This rib closes the inboard end of a drone's hollow aileron and holds its top shell to its flat underside. Take the underside sheet's inner face as datum, with distances aft of the hinge line. The shell's inside begins 12 mm aft with a nose that leans back to about 14.5 mm. It is 15.5 mm high at 15 mm aft, and falls in a straight line to nothing at 75.5 mm. The next rib stands about 290 mm outboard. At the drone's top speed of 41 m/s the air may lift the shell off this end with some 11 N. It must add little mass, since it moves with the aileron. Two per aircraft make 200 a year.

The shell and sheet decide the outline; what is left to choose is the material, the thickness and where the rib stops.

I take 3 mm plywood, laser-cut and varnished except on its glue faces. Three millimetres give a glue edge of about 140 mm² under the shell, so 11 N is only 0.08 MPa.

The rib starts 12.1 mm aft of the hinge line, follows the leaning nose and the rounded shoulder with about 0.12 mm for glue, and rests directly on the underside. It stops 61 mm aft, where it is still 3.6 mm high. Taken on to the trailing edge it would end in a sliver of plywood that breaks in handling. But shell and underside meet only at 75.5 mm, so the rib alone would leave a wedge open aft of it, 14 mm long and 3.7 mm high at its front. I have this filled with thickened epoxy, 3 mm deep and flush with the rib, once the shell is bonded on. It is done before the aileron is hung, since the wing then leaves only 1.5 mm beside this end. The filling adds about 0.1 g. It has no window: at 49 mm long there is little to save, and the end should stay closed.

The model, in build123d:

```python
"""Aileron rib 1, the inboard end rib. It lies flat: x runs aft from the hinge line, y up from the underside sheet's outer face, so the sheet's inner face is at y = 1; z = 0 is the middle of the plywood."""

import math
from functools import cache
from build123d import *

SKIN = 1
BOND = 0.08
FIT = 0.12
THIN = 3
UPPER, LOWER, TAIL_FOIL = (0.1, 0.32, 0.72), (0.035, 0.16, 0.32), (0.055, 0.22, 0.35)
EDGE = 0.8  # half the thickness of the trailing edges
OUTER = (347, 1015, 66, 257, UPPER, LOWER)
TAIL = (270, 464, 128, 177, TAIL_FOIL, TAIL_FOIL)
AILERON, RUDDERVATOR = ((263, 294), (263, 1003), 293), ((211, 22), (255, 452), 109)
SURFACE_NOSE = 11
HOUSING_SCREWS = 21
COLLAR_HOLE = 10.6


@cache
def outline(points, grow=0.0):
    """A polygon of (x, y) or (x, y, corner radius)."""
    with BuildSketch() as sketch:
        Polygon(*[p[:2] for p in points], align=None)
        for x, y, radius in (p for p in points if len(p) > 2):
            fillet(sketch.vertices().sort_by_distance((x, y, 0))[0], radius)
        if grow:
            offset(amount=grow, kind=Kind.INTERSECTION)
    return sketch.face()


def foil_point(chord, side, share, grow):
    """A point of one side of an aerofoil, at a share of its chord, grow outside its sharp-edged core."""
    height, crest, straight = side
    if share < crest:
        u = 1 - share / crest
        z, out = height * math.sqrt(1 - u * u), Vector(-u * height / crest, math.sqrt(1 - u * u))
    else:
        bend = min(share, straight) - crest
        slope = height / (1 - (crest + straight) / 2) * bend / (straight - crest)
        z, out = height - slope * bend / 2 - slope * max(share - straight, 0), Vector(slope, 1)
    return Vector(share * chord, z * chord) + out.normalized() * grow


def station(panel, v):
    """Leading edge and chord of a panel at v along its span."""
    root, span, sweep, tip = panel[:4]
    return sweep * v / span, root + (tip - root) * v / span


def flat_side(panel, way):
    """The plane of a panel's straight rear part, above (1) or below (-1); its z axis points up."""
    points = []
    for v, share in ((0, 0.8), (0, 1), (panel[1], 1)):
        p = foil_point(station(panel, v)[1], panel[4 if way > 0 else 5], share, EDGE)
        points.append(Vector(station(panel, v)[0] + p.X, v, way * p.Y))
    return Plane(points[0], x_dir=points[1] - points[0], z_dir=(points[1] - points[0]).cross(points[2] - points[0]))


def underside(panel, u, v, along=(0, 1)):
    """The place on a panel's flat underside at u, v: y along the given line, z into the panel."""
    plane = flat_side(panel, -1)
    on = lambda u, v: Vector(u, v, -(Vector(u, v, 0) - plane.origin).dot(plane.z_dir) / plane.z_dir.Z)
    return Plane(on(u, v), x_dir=(on(u + along[0], v + along[1]) - on(u, v)).cross(plane.z_dir), z_dir=plane.z_dir).location


SURFACES = {OUTER: AILERON, TAIL: RUDDERVATOR}


def hinge_at(panel):
    """The frame of a control surface: on the underside at its hinge's inner end, y along the hinge, z into the panel."""
    (u0, v0), (u1, v1), _ = SURFACES[panel]
    return underside(panel, u0, v0, (u1 - u0, v1 - v0))


def hinge_length(panel):
    return math.dist(*SURFACES[panel][:2])


def depth(panel, x, y):
    """Thickness of the panel at x, y of its control surface's frame."""
    top, here = flat_side(panel, 1), Plane(hinge_at(panel))
    return (top.origin - here.from_local_coords((x, y, 0))).dot(top.z_dir) / here.z_dir.dot(top.z_dir)


def surface_chord(panel, y):
    near, far = depth(panel, 0, y), depth(panel, 50, y)
    return 50 * (near - 2 * EDGE) / (near - far)


def rib(face, thickness, holes=(), windows=(), latch=None):
    with BuildPart() as part:
        with BuildSketch():
            add(face)
            for u, w, d in holes:
                with Locations((u, w)):
                    Circle(d / 2, mode=Mode.SUBTRACT)
            for opening in windows:
                add(opening, mode=Mode.SUBTRACT)
            if latch:
                with Locations(latch):
                    Circle(COLLAR_HOLE / 2, mode=Mode.SUBTRACT)
                    with GridLocations(HOUSING_SCREWS, 1, 2, 1):
                        Circle(1.7, mode=Mode.SUBTRACT)
        extrude(amount=thickness / 2, both=True)
    return part.part


def surface_section(panel, y, inset):
    """Across the top shell: a leaning nose, a round shoulder and the flat top."""
    chord, base = surface_chord(panel, y), SKIN
    top = lambda x: depth(panel, x, y) - inset * 1.02
    nose, shoulder = SURFACE_NOSE + inset, SURFACE_NOSE + inset + 0.15 * (top(SURFACE_NOSE) - base)
    tail = [(chord, top(chord)), (chord, base)] if top(chord) > base else [(chord - (base - top(chord)) / (top(chord - 1) - top(chord)), base)]
    return outline(((nose, base), (shoulder, top(shoulder), 3.5 - inset), *tail))


def surface_rib_y(panel, k):
    """Middle of the inner end rib, the horn's rib and the outer end rib."""
    return (THIN / 2, SURFACES[panel][2] + BOND + THIN / 2, hinge_length(panel) - THIN / 2)[k]


panel = OUTER
k = 0

y = surface_rib_y(panel, k) + THIN / 2
# It stops 16 mm short of the trailing edge; the wedge aft of it is filled with thickened epoxy once the shell is on
face = surface_section(panel, y, SKIN + FIT).intersect(Face.make_rect(2 * (surface_chord(panel, y) - 16), 100)).faces()[0]

result = rib(face, THIN)
```
